The left half of a serving robot's base cover is needed, 25 a year; a right half meets it at the middle plane. Distances are from the robot's column axis and the floor. A base plate offers M5 threads on the flank, 227 mm out and 171 mm up, at 126 and 24 mm ahead and 78 mm behind; one in front, 55 mm aside and 140 mm up; and one behind, 52 mm aside and 157 mm up. A strip joins the halves in front with screws 365 and 582 mm up, 42 and 30 mm aside. A 150 x 110 mm column moves through the top. Openings are needed for a rear hatch, a charging contact, a flank pocket, a loudspeaker and two sensors with paired 16 mm cans, 26 mm apart. A dock sensor looks out behind through a 6 mm hole on the middle plane, 105 mm up, which the halves share. Aisles allow 275 mm to the side. Guests' feet knock it.

This is a large, thin, open shell in small numbers, so it is vacuum-formed from ABS, which takes knocks; one simple tool does it. The sheet thins as it is drawn: the half and its two end walls, which are trimmed off, have about 0.58 m² of surface over an opening of 0.24 m². A 3 mm sheet would leave only 1.2 mm on average, so the sheet is 8 mm thick and leaves about 3.3 mm, near the 3 mm drawn. Laid straight over the tool, it would stay thick on the flank: with 6 mm left on the flank's 0.23 m², the other 0.35 m² would get only about 1.5 mm, and feet knock the front. So the hot sheet is first blown into a bubble, which evens the wall, and then drawn over a male tool, so that the inside keeps its size where the wall still varies. The first half's wall is to be measured low in front; if it is well under 3 mm there, the sheet must be thicker. The half leaves the tool sideways, so the front face falls back by 6 degrees from the middle and the rear face by 3.

It stands upright from 25 to 232 mm above the floor, 230 mm out, then tapers to 82 mm at its top, 684 mm up. That leaves 3 mm between its inner edge and the column's side. The edge stops 0.3 mm from the middle plane, for a 0.6 mm seam.

A router trims the edges and cuts the openings, and a jig guides the drilling. The holes for the sensors' paired cans are 16.5 mm. The screw holes are 7.4 mm and take 7 mm steel sleeves slightly longer than the wall, so that the screws clamp steel and the plastic can move with heat. Where the wall round a screw hole comes out thicker than 3 mm, it is faced down to that from outside, 12 mm wide; where it comes out thinner, the sleeve is filed down to 0.2 mm more than the wall.

CAD program (CadQuery, mm):

```python
"""Left skirt."""

import math
import cadquery as cq

SKIRT = [(25, 230, 250, 210, 48), (232, 230, 250, 210, 48), (612, 147, 116, 114, 36), (684, 82, 67, 64, 24)]
SKIRT_WALL = 3
FRONT_DRAFT = 6  # the front falls back from its ridge by this angle
REAR_DRAFT = 3
SEAM = 0.6  # gap between the halves
FRONT_SCREW = (55, 140)  # across, height
REAR_SCREW = (52, 157)  # across, height
SIDE_SCREW_Z = 171
SIDE_Y = -24
SIDE_PITCH = 102
STRIP_SCREWS = [(42, 365), (30, 582)]  # across, height
COVER_SLEEVE = 7  # steel sleeves take the load of screws off the plastic
SONAR_X = 68
SONAR_Z = 203
SONAR_PITCH = 26  # between the two transducers
SONAR_HOLE = 16.5
GRILLE_AT = (40, 642)  # across, height
GRILLE_PITCH = 7.5
GRILLE_HOLE = 3
POCKET_Y = 3
POCKET_Z = 538
POCKET_MOUTH = (136, 33)  # width, height
THUMB_R = 20
HATCH_Z = (262, 568)  # from, to
HATCH_HALF = (110, 90)  # half width below and above
HATCH_R = 5
DOCK_Z = 105
DOCK_SLOT = (42, 12)  # length, width
DOCK_EYE = 6  # hole between the contacts


def cos(angle):
    return math.cos(math.radians(angle))


def tan(angle):
    return math.tan(math.radians(angle))


def skin(face, zone, across, z):
    """A plane on the skirt's outside: on its front, rear or flank, in the band (0), the taper (1) or the bevel (2). Its z looks out."""
    low, high = SKIRT[zone], SKIRT[zone + 1]
    column = {"flank": 1, "front": 2, "rear": 3}[face]
    lean = (high[column] - low[column]) / (high[0] - low[0])
    out = low[column] + lean * (z - low[0])
    if face == "flank":
        return cq.Plane((out, across, z), (0, 1, 0), (1, 0, -lean))
    way, draft = (-1, tan(FRONT_DRAFT)) if face == "front" else (1, tan(REAR_DRAFT))
    return cq.Plane((across, way * (out - across * draft), z), (-way, draft, 0), (draft, way, -lean))


BAND_SCREWS = [
    skin("front", 0, *FRONT_SCREW),
    skin("rear", 0, *REAR_SCREW),
    *(skin("flank", 0, SIDE_Y + k * SIDE_PITCH, SIDE_SCREW_Z) for k in (-1, 0, 1)),
]
SEAM_SCREWS = [skin("front", 1, *p) for p in STRIP_SCREWS]
SONARS = [skin("front", 0, SONAR_X, SONAR_Z), skin("flank", 0, SIDE_Y, SONAR_Z)]
GRILLE = skin("front", 2, *GRILLE_AT)


def plan(half, front, rear, radius):
    corners = [(half, half * tan(FRONT_DRAFT) - front), (half, rear - half * tan(REAR_DRAFT))]
    points = [(0, -front), *corners, (0, rear), *((-x, y) for x, y in corners[::-1])]
    wire = cq.Wire.makePolygon([cq.Vector(x, y, 0) for x, y in points], close=True)
    return wire.fillet2D(radius, [v for v in wire.Vertices() if abs(v.X) > 1])


def skirt_body(wall=0, past=0):
    """The faceted skirt, set in by the wall and run on past both its ends."""
    rows = []
    for k, (z, *sizes, radius) in enumerate(SKIRT):
        leans = [
            [math.atan2(SKIRT[j][i] - SKIRT[j + 1][i], SKIRT[j + 1][0] - SKIRT[j][0]) for j in (max(k - 1, 0), min(k, 2))]
            for i in (1, 2, 3)
        ]
        a, b = leans[0]
        rise = {0: -past, 3: past}.get(k, -wall * math.sin((a + b) / 2) / math.cos((a - b) / 2))
        steps = [
            wall / math.cos(lean[0]) / cos(draft) + rise * math.tan(lean[0])
            for lean, draft in zip(leans, (0, FRONT_DRAFT, REAR_DRAFT))
        ]
        shrink = past * (SKIRT[2][4] - radius) / (z - SKIRT[2][0]) if k == 3 else 0
        row = plan(*(size - step for size, step in zip(sizes, steps)), radius - wall / math.cos(a) - shrink)
        rows.append(row.moved(cq.Location((0, 0, z + rise))))
    return cq.Workplane(obj=cq.Solid.makeLoft(rows, True))


def holes(plane, d, points=((0, 0),)):
    """Cutters for round holes through the wall, at points on a plane of the skin."""
    return cq.Workplane(plane).workplane(offset=1).pushPoints(points).circle(d / 2).extrude(-(SKIRT_WALL + 2))


half_space = cq.Workplane("XY", origin=(SEAM / 2, 0, 0)).box(300, 600, 700, centered=(False, True, False))
skirt = skirt_body().cut(skirt_body(SKIRT_WALL, 5)).intersect(half_space)

(low, high), (wide, narrow) = HATCH_Z, HATCH_HALF
hatch = (
    cq.Workplane("XZ")
    .polyline([(-wide, low), (wide, low), (narrow, high), (-narrow, high)])
    .close()
    .extrude(-300)
    .edges("|Y")
    .fillet(HATCH_R)
)
dock_slot = cq.Workplane("XZ", origin=(REAR_SCREW[0], 0, DOCK_Z)).slot2D(*DOCK_SLOT).extrude(-300)
dock_eye = cq.Workplane("XZ", origin=(0, 0, DOCK_Z)).circle(DOCK_EYE / 2).extrude(-300)
skirt = skirt.cut(hatch).cut(dock_slot).cut(dock_eye)

pocket_mouth = (
    cq.Workplane("YZ", origin=(0, POCKET_Y, POCKET_Z + POCKET_MOUTH[1] / 2))
    .rect(*POCKET_MOUTH)
    .extrude(300)
    .edges("|X")
    .fillet(4)
)
thumb = cq.Workplane("YZ", origin=(0, POCKET_Y, POCKET_Z)).circle(THUMB_R).extrude(300)
skirt = skirt.cut(pocket_mouth.union(thumb))

for plane in BAND_SCREWS + SEAM_SCREWS:
    skirt = skirt.cut(holes(plane, COVER_SLEEVE + 0.4))
for plane in SONARS:
    skirt = skirt.cut(holes(plane, SONAR_HOLE, [(-SONAR_PITCH / 2, 0), (SONAR_PITCH / 2, 0)]))

grille = [(i * GRILLE_PITCH, j * GRILLE_PITCH) for i in (-1, 0, 1) for j in (-1, 0, 1)]
skirt = skirt.cut(holes(GRILLE.rotated((0, 0, 45)), GRILLE_HOLE, grille))

result = skirt
```
